Under each steered wheel's kingpin, the wheel's electric leads run in an open groove to the kingpin's hollow middle, and something must hold them there and keep road water out of the bore. Measured from the kingpin's axis and its flange face, the groove is 9 mm wide with its floor 9 mm below the face. The 48 mm flange covers it out to 24 mm from the axis, and the bore's chamfer ends at 9 mm. The bundle is 5.6 mm thick, lies in the middle of the groove, and can't be threaded through a closed hole. Groove, flange and leads all turn together, so nothing rubs. It sees spray, mud and snow; 1,200 are needed a year.

The job is to fill a 9 by 9 mm channel round a cable, with no movement, so a small block of soft rubber does it. I cut it by laser from 6 mm EPDM sheet, which stands weather and needs no mould. The outline is 9 by 9 mm, the size of the covered groove, and the hole is 5.6 mm, the size of the bundle.

A slit 0.5 mm wide runs from the hole to the top edge, so the leads slip in sideways. The flange then lies over the slit but shuts only its top: a passage 0.5 mm wide and 1.7 mm high still runs the block's whole length toward the bore. At 6 mm long the block fits easily in the 15 mm between the bore's chamfer and the flange's edge. It is set in liquid sealant, which must fill the slit from end to end before the kingpin goes on, and which also fills the gaps between the single wires; rubber alone can't close those.

CAD program (build123d, mm):

```python
"""Lead seal. Grips the wheel's leads and shuts their groove under the kingpin; they slip in through its slit.

The origin is the middle of the groove, 4.5 below the flange's face and 24 from the kingpin's axis; z runs along the groove toward that axis, and +y points up to the flange.
"""

from build123d import *

LEAD_GROOVE = 9
SLIT = 0.5
PLUG_T = 6
ADD = Mode.ADD
CUT = Mode.SUBTRACT
CENTRE = [(0, 0)]


def oblong(width, height, radius=0, at=(0, 0)):
    with BuildSketch(mode=Mode.PRIVATE) as sketch:
        with Locations(at):
            if not radius:
                Rectangle(width, height)
            elif 2 * radius >= min(width, height):
                SlotOverall(max(width, height), min(width, height), rotation=90 * (height > width))
            else:
                RectangleRounded(width, height, radius)
    return sketch.sketch


def pad(sketch, start, end, on=Plane.XY, mode=ADD):
    extrude(on.offset(start) * sketch, amount=end - start, dir=on.z_dir, mode=mode)


def block(xs, ys, zs, radius=0, on=Plane.XY, mode=ADD):
    pad(oblong(abs(xs[1] - xs[0]), abs(ys[1] - ys[0]), radius, (sum(xs) / 2, sum(ys) / 2)), *zs, on, mode)


def bosses(d, start, end, places=CENTRE, on=Plane.XY, mode=ADD):
    with BuildSketch(mode=Mode.PRIVATE) as sketch:
        with Locations(*places):
            Circle(d / 2)
    pad(sketch.sketch, start, end, on, mode)


def holes(d, start, end, places=CENTRE, on=Plane.XY):
    bosses(d, start, end, places, on, CUT)


with BuildPart() as seal:
    pad(oblong(LEAD_GROOVE, LEAD_GROOVE), 0, PLUG_T)
    holes(5.6, 0, PLUG_T)
    block((-SLIT / 2, SLIT / 2), (0, LEAD_GROOVE), (0, PLUG_T), mode=CUT)

result = seal.part
```
